This part carries the electrics of a soldering robot and closes its base from below. Yearly need: 200.

Datum: x and y from the base's middle, z = 0 at the base's underside, 20 mm over the bench.

- Side rails: recess 2 deep out to x = ±312, inner walls at ±298; M4 threads at x = ±306, y = -200, 20, 245.
- Opening: y = -270 to 318. It must come out downward between feet that start at x = ±313.5.
- Units on top, 5.5 kg together, M4 screws from above, as x: y.
  - -190: -245, -135, -115, -5
  - 70: -62.5, 162.5
  - 215: -94.5, 74.5
  - 195: 116, 184
  - 258: 130, 170
  - -68: 215, 265
  - 20: 225, 255
  - six drivers from -262, every 42: 33, 147
- Circuit board, M3, underside at z = 10: x = -45, 65; y = -205, -135.
- Air inlet for an 80 mm rear fan; earth connection.

The electrical units should be wired on the bench and lifted in as one piece, so this is a flat carrier with little in the way. I laser-cut it from 2 mm galvanised sheet, which fills the rails' recess flush and needs no paint under its earth stud.

The long sides stay flat and lie in the recesses, out to x = ±311.5. Front and rear edges are folded up 16 mm to stiffen the sheet; these lips stop at ±297 to pass between the rails' inner walls.

Units are screwed from above and nobody can hold a nut underneath, so each screw has a 5.4 mm hole for a clinch nut. The board's standoffs sit in 4.2 mm holes.

Thirty-three slots of 40 × 4 let in air. Together they open about 5200 mm², more than the throat of an 80 mm fan. Six M4 screws hold the tray from below.

The model, in CadQuery:

```python
"""Tray. Carries the electrics and closes the base from below; z = 0 is its underside"""

import cadquery as cq

SIDES = (-1, 1)


def grid(xs, ys):
    return [(x, y) for x in xs for y in ys]


CLEAR = {3: 3.4, 4: 4.5, 5: 5.5, 6: 6.6, 8: 9}  # ISO 273
THICK = 2
CLINCH_D = 5.4  # the hole of an M4 clinch nut
BASE_HALF = 340
DECK_FRONT, BASE_REAR = -270, 318
SEAM = 0.2
TRAY_REBATE = 28
BED_HALF = 297
TRAY_HALF = BASE_HALF - TRAY_REBATE - 0.5
TRAY_LIP = 16
TRAY_SCREWS = grid((-306, 306), (-200, 20, 245))
DRIVER, DRIVERS = (34, 104, 70), [(-262 + 42 * k, 90) for k in range(6)]  # X, Z, R, feed, Y1, Y2
UNITS = {  # middle, then length, width and height
    "Computer": ((-190, -190), (170, 100, 50)), "Motion card": ((-190, -60), (160, 100, 30)),
    "Motor supply": ((70, 50), (124, 215, 41)), "Logic supply": ((215, -10), (97, 159, 30)),
    "Contactor": ((195, 150), (45, 58, 57)), "Mains terminal": ((258, 150), (40, 30, 28)),
    "Air regulator": ((-68, 240), (40, 40, 50)), "Air valve": ((20, 240), (50, 20, 30))}
EAR = 10  # mounting lugs, at the front and the rear of each unit
BOARD_AT = (10, -170)
BOARD_HOLES = grid((-55, 55), (-35, 35))
TRAY_EARTH = (280, 235)
VENTS, VENT = grid((120, 170, 220), range(-240, -139, 10)), (40, 4)


def lugs(at, size):
    return [(at[0], at[1] + s * (size[1] + EAR) / 2) for s in SIDES]


UNIT_SCREWS = [p for at, size in (*UNITS.values(), *((at, DRIVER) for at in DRIVERS)) for p in lugs(at, size)]
BOARD_SCREWS = [(BOARD_AT[0] + x, BOARD_AT[1] + y) for x, y in BOARD_HOLES]

front, rear = DECK_FRONT + SEAM, BASE_REAR - SEAM

floor = (
    cq.Workplane("XY", origin=(0, (front + rear) / 2, 0))
    .box(2 * TRAY_HALF, rear - front - 4 * THICK, THICK, centered=(True, True, False))
)

tray = (
    cq.Workplane("YZ", origin=(-BED_HALF, 0, 0))
    .polyline([
        (front, TRAY_LIP), (front, 0), (rear, 0), (rear, TRAY_LIP),
        (rear - THICK, TRAY_LIP), (rear - THICK, THICK), (front + THICK, THICK), (front + THICK, TRAY_LIP),
    ])
    .close()
    .extrude(2 * BED_HALF)
    .edges("|X").edges(">>Z[1]").fillet(THICK)
    .edges("|X").edges("<Z").fillet(2 * THICK)
    .union(floor)
)

top = cq.Workplane("XY", origin=(0, 0, THICK))
result = (
    tray
    .copyWorkplane(top).pushPoints(VENTS).slot2D(*VENT).cutBlind(-THICK)
    .copyWorkplane(top).pushPoints([*TRAY_SCREWS, TRAY_EARTH]).hole(CLEAR[4], THICK)
    .copyWorkplane(top).pushPoints(UNIT_SCREWS).hole(CLINCH_D, THICK)
    .copyWorkplane(top).pushPoints(BOARD_SCREWS).hole(4.2, THICK)
)
```
